This part closes the front of a small servo motor, holds its front bearing and bolts the motor to a machine. Datum: shaft axis and mounting face; angles run counter-clockwise from the right, seen from the front.

- Machine: NEMA 23 face, 57.15 mm square, four 5.1 mm holes on a 47.14 mm square, pilot 38.10 +0/-0.05, 1.6 high. M5 heads and a key need access from behind.
- Bearing: 19 mm outside, 6 wide, front face 0.5 behind the datum; only its outer ring, outside 15 mm, may be touched. Load 44 N radial, 30 N forward.
- Shaft: 6.35 mm ahead of the face.
- Motor body: joint face 10 behind, bore 50 mm. Four M3 screws at radius 27.2, at ±28° and 180 ±28°, reach 6 mm past the joint. A 3 mm dowel sits at radius 27.3, -60°.
- Winding: a ring 45.4 mm across, open inside 27.4 mm, reaching to 4 mm behind the datum. Three 1.3 mm leads, 2.5 apart, leave upward 7 mm behind it.
- A housing lies over the top, 28.58 above the axis.
- 10,000 a year.

The flange needs a hollow back, a bearing seat and a flat face, and at 10,000 a year that is a die casting in A380 with 0.5 mm of stock where it is turned. Spigot, joint face and bearing seat are cut in one chucking, so the rotor runs true to the body.

The plate is 4.8 mm thick. Behind it the corners are cut back to a 6 mm radius round each mounting hole, which clears an M5 head and its key. The bearing sits directly under the pilot, in a 19.02 mm seat that leaves room for a bond; its shoulder is open inside 15 mm, clear of the inner ring. The boss round it has a wall of at least 2.3 mm.

Four bays in the winding room keep the walls even. They cut the 49.97 mm spigot into four arcs, which still centre it. A notch 9 mm wide lets the leads out. The M3 threads are 6.8 mm long for 6 mm of screw, and their drill points stop about 2 mm short of the face.

CAD program (CadQuery, mm):

```python
"""Flange."""

import math
import cadquery as cq

FRAME = 57.15
FRAME_CORNER = 4
MOUNT_PITCH, MOUNT_D = 47.14, 5.1  # NEMA 23 bolt square
PILOT_D, PILOT_H = 38.08, 1.6  # NEMA 23 pilot, 38.10 +0/-0.05
RELIEF_R, RELIEF_EDGE = 6, 1.5  # corner reliefs for the mounting screws and their key
DRAFT_OUT = 1.5
DRAFT_IN = 2
STOCK = 0.5  # on cast faces that are machined
LEAD_IN = 0.4  # on spigots, bores and seats
SPIGOT_H, SPIGOT_PLAY = 2, 0.03
TIE_R, TIE_ANGLE = 27.2, 28  # tie screws
KEY_R, KEY_ANGLE = 27.3, -60  # the dowel that clocks the flange on the body
DOWEL_D = 3
DOWEL_DEEP = 5
DOWEL_TIGHT = 0.015  # their seats are reamed so much under size, and grip in warm aluminium too
FLANGE_T = 4.8
FLANGE_L = 10  # with its skirt
FLANGE_WALL = 2.2
FLANGE_ROOM_D, FLANGE_BAY = 47, (52.2, 17)  # room for the coil heads
FLANGE_BOSS_D, FLANGE_BOSS_L = 23.5, 7
SHAFT_HOLE_D = 10
SHOULDER_D = 15  # the shoulder touches the outer ring only
PHASE_NOTCH_W = 9
TIE_THREAD_L = 6.8
FRONT_BEARING = (8, 19, 6, 11.5)  # 698-ZZ C3
FRONT_BEARING_X = -0.5
FRONT_SEAT_D = FRONT_BEARING[1] + 0.02  # the outer ring is bonded in, against the shoulder
BODY_BORE = 50
INNER_EDGE = 0.8
METRIC = {2: (0.4, 2.4, 3.8, 2, 1.5), 2.5: (0.45, 2.9, 4.5, 2.5, 2), 3: (0.5, 3.4, 5.5, 3, 2.5)}
TIE = 3
DRILL_POINT = 140


def polar(r, degrees):
    return r * math.cos(math.radians(degrees)), r * math.sin(math.radians(degrees))


def slope(height, degrees):
    return height * math.tan(math.radians(degrees))


TIE_ANGLES = (TIE_ANGLE, 180 - TIE_ANGLE, 180 + TIE_ANGLE, -TIE_ANGLE)
TIE_HOLES = [polar(TIE_R, a) for a in TIE_ANGLES]
DOWEL_AT = polar(KEY_R, KEY_ANGLE)
MOUNT_HOLES = [(i * MOUNT_PITCH / 2, j * MOUNT_PITCH / 2) for i, j in ((1, 1), (-1, 1), (-1, -1), (1, -1))]


def level(z):
    return cq.Workplane("XY", origin=(0, 0, z))


def turned(points):
    """A closed (radius, z) outline, revolved about z."""
    return cq.Workplane("XZ").polyline(points).close().revolve(360, (0, 0, 0), (0, 1, 0))


def tap_drill_depth(d, thread_l):
    return thread_l + 1.6 * METRIC[d][0]


def blind_thread(d, thread_l):
    """What drill and tap take out of a blind hole, from z = 0 up."""
    core, deep = (d - METRIC[d][0]) / 2, tap_drill_depth(d, thread_l)
    return turned([(0, 0), (d / 2 + 0.2, 0), (d / 2, 0.2), (d / 2, thread_l), (core, thread_l), (core, deep),
                   (0, deep + slope(core, 90 - DRILL_POINT / 2))])


def level_faces(body, z):
    return body.faces("|Z").filter(lambda f: abs(f.Center().z - z) < 0.01)


def frame_outline():
    """The square of the frame with its four corner reliefs."""
    return (
        cq.Sketch()
        .rect(FRAME, FRAME)
        .rarray(MOUNT_PITCH + 2 * RELIEF_R, MOUNT_PITCH + 2 * RELIEF_R, 2, 2)
        .rect(4 * RELIEF_R, 4 * RELIEF_R, mode="s")
        .reset()
        .vertices("not (>X or <X or >Y or <Y)")
        .fillet(RELIEF_R)
        .reset()
        .vertices(">X or <X or >Y or <Y")
        .fillet(RELIEF_EDGE)
        .reset()
    )


def flange_casting():
    """The flange as it leaves the die, with stock on the face, pilot, spigot and bearing seat."""
    back = FLANGE_L + SPIGOT_H + STOCK
    plate = cq.Sketch().rect(FRAME, FRAME).vertices().fillet(FRAME_CORNER).reset()
    casting = (
        level(STOCK).placeSketch(plate).extrude(-FLANGE_T - STOCK, taper=DRAFT_OUT)
        .union(level(STOCK).placeSketch(frame_outline()).extrude(-FLANGE_L - 2 * STOCK, taper=DRAFT_OUT))
        .union(level(STOCK).circle(PILOT_D / 2 + STOCK).extrude(PILOT_H, taper=DRAFT_IN))
        .union(level(-FLANGE_L - STOCK).circle(BODY_BORE / 2 + STOCK).extrude(-SPIGOT_H, taper=DRAFT_IN))
    )

    # round the coil heads, with four bays that even out the wall
    bay_l, bay_w = FLANGE_BAY
    room = (
        cq.Sketch()
        .circle(FLANGE_ROOM_D / 2)
        .rect(bay_l, bay_w)
        .rect(bay_w, bay_l)
        .clean()
        .vertices()
        .fillet(1.5)
        .reset()
    )
    casting = casting.cut(level(-back).placeSketch(room).extrude(back - FLANGE_WALL, taper=DRAFT_IN))

    casting = casting.union(
        level(-FLANGE_WALL)
        .circle(FLANGE_BOSS_D / 2 + slope(FLANGE_BOSS_L, DRAFT_IN))
        .extrude(FLANGE_WALL - FLANGE_BOSS_L - STOCK, taper=DRAFT_IN)
    )
    casting = level_faces(casting, -FLANGE_WALL).edges().fillet(1)

    # cored for the bearing
    casting = casting.cut(
        level(-FLANGE_BOSS_L - STOCK)
        .circle(FRONT_BEARING[1] / 2 - STOCK)
        .extrude(FLANGE_BOSS_L + FRONT_BEARING_X, taper=DRAFT_IN)
    )
    casting = level_faces(casting, FRONT_BEARING_X - STOCK).edges().fillet(INNER_EDGE)

    # the motor leads leave upward
    return casting.cut(
        level(-back)
        .center(0, FRAME / 2)
        .rect(PHASE_NOTCH_W, FRAME - FLANGE_ROOM_D)
        .extrude(back - FLANGE_T - 1, taper=DRAFT_IN)
    )


pilot, spigot, seat = PILOT_D / 2, (BODY_BORE - SPIGOT_PLAY) / 2, FRONT_SEAT_D / 2
end = -FLANGE_L - SPIGOT_H
flange = flange_casting().intersect(
    turned([(SHAFT_HOLE_D / 2, PILOT_H), (pilot - 0.2, PILOT_H), (pilot, PILOT_H - 0.2), (pilot, 0), (FRAME, 0),
            (FRAME, -FLANGE_L), (spigot, -FLANGE_L), (spigot, end + LEAD_IN), (spigot - LEAD_IN, end),
            (FLANGE_BOSS_D / 2 + 3, end), (FLANGE_BOSS_D / 2 + 3, -FLANGE_BOSS_L),
            (seat + LEAD_IN, -FLANGE_BOSS_L), (seat, -FLANGE_BOSS_L + LEAD_IN),
            (seat, FRONT_BEARING_X), (SHOULDER_D / 2, FRONT_BEARING_X), (SHOULDER_D / 2, 0), (SHAFT_HOLE_D / 2, 0)])
)
flange = (
    flange.copyWorkplane(cq.Workplane("XY"))
    .pushPoints(MOUNT_HOLES)
    .cskHole(MOUNT_D, MOUNT_D + 0.4, 90, depth=FLANGE_T + 1)
)
thread = blind_thread(TIE, TIE_THREAD_L)
for u, v in TIE_HOLES:
    flange = flange.cut(thread.translate((u, v, -FLANGE_L)))
flange = flange.cut(
    level(-FLANGE_L).center(*DOWEL_AT).circle((DOWEL_D - DOWEL_TIGHT) / 2).extrude(DOWEL_DEEP + 0.5)
)

result = flange
```
